- End fitting of a thin blood line. It is pushed on to a tube holder's male luer, and must also accept syringes and lock connectors.
- Interface to ISO 80369-7: female cone 4.29 mm at the mouth, 6 % taper, at least 7.5 deep, with lock lugs 7.78 across. Male cones are 3.97 at the tip.
- At the other end, on the same axis, soft PVC tubing of 2.4 × 1.2 mm is bonded in.
- Pushed together with about 25 N; tight at 3 bar.
- Nothing but the lugs may foul a lock collar turning over the mouth.
- Blood inside, ethylene oxide before use.
- 5 million a year.

A seam along the cone would leak, so the part is moulded along its axis, with the cone formed on one polished core. ABS is stiff enough to hold the taper and bonds to PVC with solvent.

The cone is 9 mm deep. A male tip meets it (4.29 − 3.97) / 0.06 = 5.3 mm in, which leaves room for it to wedge further. Two lugs, 3 mm wide and 1 mm long, stand at the mouth. They are square, without sloping flanks, so the fit with lock collars needs a test. The gate sits on a flat 0.15 mm deep on the rim, a quarter turn from the lugs, so that its stub stays inside the rim's circle.

The tubing's socket is 6.5 mm deep and narrows from 2.3 to 2.2 mm, so it is tight on the tube behind a short lead-in. A funnel leads from the cone to it. Round the socket the wall is about 1 mm, and four fins fill out the outline without a thick section. Overall length is 18 mm.

The model, in CadQuery:

```python
"""Female luer."""

import cadquery as cq

LEAD_IN = 0.3
BLEND = 0.3  # corner radius of the mouldings
TUBE_D = 2.4
TUBE_BORE, TUBE_SEAT, TUBE_GRIP = 1.2, 6.5, (0.1, 0.2)  # its sockets squeeze it by so much at mouth and floor
LUER_TAPER = 0.06
FEMALE_MOUTH_D = 4.29
FEMALE_DEPTH = 9
LUG_D, LUG_W, LUG_T = 7.78, 3, 1  # square lugs, without sloping flanks
MOUTH_X, FEMALE_L, RIM_D, RIM_L, BODY_D, BODY_L = -9.2, 18, 6.5, 2, (6.1, 5.7), 10.7
FIN_D, FIN_T, FIN_L = (5.4, 5), 1, 6.3
GATE_FLAT = 0.15  # on the rim, so that the gate's stub clears a lock collar
SOCKET_D = (4.5, 4.3)  # a wall that ABS fills
FEMALE_END = MOUTH_X - FEMALE_L


def turned(profile):
    """Revolves a row of (x, diameter) points about X."""
    points = [(profile[0][0], 0), *[(x, d / 2) for x, d in profile], (profile[-1][0], 0)]
    return cq.Workplane("XY").polyline(points).close().revolve(360, (0, 0, 0), (1, 0, 0))


def tube_socket(mouth, floor):
    """A lead-in, then a drafted bore that is tight on the tubing all the way down."""
    return [(mouth, TUBE_D + LEAD_IN), (mouth + LEAD_IN, TUBE_D - TUBE_GRIP[0]), (floor, TUBE_D - TUBE_GRIP[1])]


def female_cone():
    """The luer socket, and the funnel from it to the tubing's end."""
    return [(MOUTH_X, FEMALE_MOUTH_D), (MOUTH_X - FEMALE_DEPTH, FEMALE_MOUTH_D - LUER_TAPER * FEMALE_DEPTH),
            (FEMALE_END + TUBE_SEAT, TUBE_BORE + LEAD_IN)]


step = MOUTH_X - BODY_L

# Rim, body and the tubing's socket
luer = turned([(MOUTH_X, RIM_D), (MOUTH_X - RIM_L, RIM_D), (MOUTH_X - RIM_L - LEAD_IN, BODY_D[0]), (step, BODY_D[1]),
               (step, SOCKET_D[0]), (FEMALE_END, SOCKET_D[1])])
# Both ends of the socket's outside are rounded
luer = luer.edges("%CIRCLE").filter(lambda e: 2 * e.radius() < SOCKET_D[0] + 0.1).fillet(BLEND)
luer = luer.cut(
    cq.Workplane("XY", origin=(step, RIM_D / 2 - GATE_FLAT, 0))
    .box(BODY_L, RIM_D, RIM_D, centered=(False, False, True))
)

# Lock lugs
mouth_plane = cq.Workplane("YZ", origin=(MOUTH_X, 0, 0))
lugs = mouth_plane.circle(LUG_D / 2).extrude(-LUG_T).intersect(
    mouth_plane.rect(LUG_W, 2 * LUG_D).extrude(-LUG_T)
)
luer = luer.union(lugs)

# Four fins round the socket
for angle in (0, 90):
    fins = (
        cq.Workplane("YZ", origin=(step, 0, 0))
        .rect(FIN_D[0], FIN_T + 0.2)
        .workplane(offset=-FIN_L)
        .rect(FIN_D[1], FIN_T)
        .loft()
        .rotate((0, 0, 0), (1, 0, 0), angle)
    )
    luer = luer.union(fins)

luer = luer.cut(turned(female_cone()))
luer = luer.cut(turned(tube_socket(FEMALE_END, FEMALE_END + TUBE_SEAT)))

result = luer
```
